Phase L1 of a thyristor switch has to be connected down to the output bus of a 480 V supply.

Take the module's middle terminal as zero and measure downward. The lower terminal is at 45 mm. Both are 26 mm square with M10 threads, and must be joined so that the module's two thyristors work back to back. A snubber's 1 mm lug shares the middle terminal's bolt. At 335 mm an M12 bolt goes through a spacer, 40 mm across, into the bus. All three seats are in one plane.

Another live bar ends 29 mm above zero. Buses of the other two phases cross 44 mm behind the seats' plane, and the parallel conductor of the next phase is 110 mm to the side.

Design for 903 A, 80 kA peak in a fault and 40 °C air. We make 100 a year.

One straight bar can do both tasks: it bridges the two thyristor terminals and runs on to the bus. That saves a separate jumper and its joints. It is sawn from 60 x 10 mm copper, 371 mm long, drilled in a jig and tinned.

Two 11 mm holes, 45 mm apart, suit the terminals, and a 13.5 mm hole suits the bus bolt. The latter is the narrowest place, with 465 mm² for 903 A, or 1.9 A/mm².

The top end stops 16 mm past its hole instead of the 20 mm at the bottom. This keeps 13 mm of air to the live bar above, and still seats a 23 mm washer.

In a fault the next phase pushes with 2 x 10⁻⁷ x 80,000² / 0.11 = 11.6 kN per metre. Over the free 290 mm that is 3.4 kN. It acts across the bar's 60 mm width, where the stress is only about 11.6 x 290² / 8 / 6,000 = 20 MPa.

The part in OpenSCAD (millimetres):

```openscad
// Static bypass bar L1.

$fn = 96;

// ISO 273 medium holes
CLEAR_10 = 11;
CLEAR_12 = 13.5;
BAR_W = 60;
BAR_T = 10;
BAR_END = 20;
BUS_PITCH = 90;
THYRISTOR_PITCH = 45;
SHORT_END = 16;  // of a bar on a thyristor: 13 of air to the next one
CONTACTOR_REACH = 145;
LINK = 75;
OUTPUT_CONTACTOR_Z = 640;
STATIC_Z = 1195;
OUTPUT_Z = [for (k = [0:2]) OUTPUT_CONTACTOR_Z + CONTACTOR_REACH + LINK + k * BUS_PITCH];
eps = 0.01;

module holes(row, d, z0, z1) {
    for (x = row)
        translate([x, 0, z0 - eps])
            cylinder(d = d, h = z1 - z0 + 2 * eps);
}

// Bar 60 x 10 along x with holes for M12 and M10. A lap takes one bolt with a conical washer.
module flat_bar(large, small) {
    ends = concat(
        [for (x = large, s = [-1, 1]) x + s * BAR_END],
        [for (x = small, s = [-1, 1]) x + s * SHORT_END]
    );
    difference() {
        translate([min(ends), -BAR_W / 2, 0])
            cube([max(ends) - min(ends), BAR_W, BAR_T]);
        holes(large, CLEAR_12, 0, BAR_T);
        holes(small, CLEAR_10, 0, BAR_T);
    }
}

phase = 0;

flat_bar([STATIC_Z - OUTPUT_Z[phase]], [0, THYRISTOR_PITCH]);
```
